We need the plate that closes the rear of a small crawler's frame and carries its implement gearbox and hitch lugs. 60 a year, outdoors, muddy.

Datum: the gearbox axis.
- Gearbox, from behind: spigot 200 mm, flange 260 mm with six 13.5 mm holes on a 232 mm circle, two of them level with the axis. Torque on its case peaks at 577 N m.
- Frame rails, in front: 60 wide, centred 310 mm each side, from 120 to 220 mm below.
- Two 15 mm towers, in front: inner faces 130 mm each side, from 220 mm below to 185 mm above, where they step back over the plate.
- Lower lugs, behind: pairs centred 130 and 335.5 mm each side, the outermost faces at 360 mm, roots 92 to 168 mm below. Their pins lie 60 mm behind the plate. Each inner pair brings 11 kN fore and aft and, with the whole load on one side, 16 kN upward.
- Top-link lugs, behind: 23 to 35 mm each side, roots 136 to 185 mm above.
- Hose bracket, behind: 310 mm to the right, 105 mm above.

Everything here meets a flat face, so one laser-cut plate of weldable S235 does the job. A casting would add a pattern for no gain.

I make it 12 mm thick. That gives the gearbox's M12 screws one diameter of thread in the plate itself, with no nuts to reach behind it. At 577 N m each of the six screws carries only 577/0.116/6 = 829 N.

The larger load is the lower links' upward force: 16 kN x 60 mm = 960 N m at one inner pair of lugs. The towers stand in front of the gap between those lugs, so the plate passes this moment on over 18 mm at most instead of bending as a panel.

The width is 720 mm, flush with the outermost lugs. The lower edge lies 30 mm below the rails and leaves a ledge for their weld. The top ends where the towers step back over it, level with the top lugs. The bore is 200.4 mm, so the spigot locates the gearbox and still goes in by hand.

The model, in FreeCAD:

```python
"""Rear plate, seen from behind: x points to the right and y up. The origin lies 550 below the gearbox axis, and z = 0 is the front face."""

import FreeCAD as App
import Part
from FreeCAD import Vector
from math import cos, radians, sin


def polar(radius, angle, centre=(0, 0)):
    return centre[0] + radius * cos(radians(angle)), centre[1] + radius * sin(radians(angle))


def bolt_circle(diameter, count, start=0, centre=(0, 0)):
    return [polar(diameter / 2, start + 360 * k / count, centre) for k in range(count)]


PLATE_T = 12
REAR_PLATE_Z = (300, 735)
REAR_PLATE_W = 360
SHAFT_Z = 550
PTO_D = 200
PTO_BOLTS = bolt_circle(232, 6)


def round_corners(shape, y, radius):
    """Round the upright edges at height y."""
    edges = [e for e in shape.Edges
             if abs(e.CenterOfMass.y - y) < 1e-3 and abs(e.CenterOfMass.z - PLATE_T / 2) < 1e-3]
    return shape.makeFillet(radius, edges)


def pierce(shape, diameter, *points):
    """Round holes through the plate."""
    return shape.cut([Part.makeCylinder(diameter / 2, PLATE_T + 2, Vector(x, y, -1)) for x, y in points])


low, top = REAR_PLATE_Z
plate = Part.makeBox(2 * REAR_PLATE_W, top - low, PLATE_T, Vector(-REAR_PLATE_W, low, 0))
plate = round_corners(plate, low, 15)
plate = round_corners(plate, top, 30)
plate = pierce(plate, PTO_D + 0.4, (0, SHAFT_Z))
plate = pierce(plate, 12, *((x, SHAFT_Z + z) for x, z in PTO_BOLTS))

result = plate
Part.show(result)
```
